At the lower end of a turning spindle we need a piece that guides the stirrer's shaft and keeps vapour out of the bearing above. Measure down from the bearing's lower face.

The steel spindle has a 14.6 mm knurled end that reaches 12 down, with a 10 mm bore. The bearing's inner ring turns with it and is 20.4 across; the outer ring stands still. The fixed housing ends in a lip with a 26 bore, from 0 to 4 down. The shaft, 9.53 ground stainless, turns with the spindle but is slid up and down by hand many times a day, and must not be scratched. Play here shows as paddle wobble. Warm water vapour and dilute acid rise from below. Quantity: 2,100 a year.

Shaft and spindle turn together, so the guide only has to slide. Acetal does that dry, doesn't mark the shaft and stands warm water vapour, though acid attacks it in time. It is turned, with the seat and the guide bore made in one chucking so that they share an axis.

The seat is bored 14.52, a press of 0.08 on the knurl. Below the spindle's end the bore narrows to 9.57, which leaves 0.04 of play on the shaft over a length of 8. A cone between the two bores leads the shaft in.

Outside, the nose is 25 across and turns in the lip with a gap of 0.5 all round, over 3 mm. This slows the vapour without a rubbing seal, and so without drag. The last millimetre at the top is reduced to 19, so the nose touches only the bearing's inner ring. Overall it is 22 long.

The model, in build123d:

```python
"""Nose. z runs upward, and the bearing's lower face, from which the brief measures down, lies at z = -69."""

from build123d import *

BEARING_Z = (-69, -14)
SPINDLE_LOW = -81
NOSE_D = 25
NOSE_LOW = -91
GUIDE_BORE = 9.57


def outline(corners, plane=Plane.XY):
    """A sketch through corners (x, y) or (x, y, radius)."""
    with BuildSketch(plane) as sketch:
        with BuildLine():
            Polyline([c[:2] for c in corners], close=True)
        make_face()
        for x, y, radius in (c for c in corners if len(c) > 2):
            fillet(sketch.vertices().sort_by_distance((x, y, 0))[0], radius)
    return sketch.sketch


def section(outside, inside=()):
    """Half a turned piece, from (diameter, z) rising outside and inside."""
    bore = list(inside) or [(0, outside[0][1]), (0, outside[-1][1])]
    return outline([(d / 2, z) for d, z in [*outside, *bore[::-1]]], Plane.XZ)


NOSE_SEAT_D = 14.6
PRESS = 0.08
NOSE_OUTSIDE = [(NOSE_D - 1.6, NOSE_LOW), (NOSE_D, NOSE_LOW + 0.8), (NOSE_D, BEARING_Z[0] - 1), (19, BEARING_Z[0] - 1), (19, BEARING_Z[0])]
NOSE_INSIDE = [(GUIDE_BORE, NOSE_LOW), (GUIDE_BORE, SPINDLE_LOW - 1.9), (GUIDE_BORE + 1, SPINDLE_LOW - 0.5), (NOSE_SEAT_D - PRESS, SPINDLE_LOW - 0.5), (NOSE_SEAT_D - PRESS, BEARING_Z[0] - 0.6), (NOSE_SEAT_D + 1, BEARING_Z[0])]

with BuildPart() as nose:
    revolve(section(NOSE_OUTSIDE, NOSE_INSIDE))

result = nose.part
```
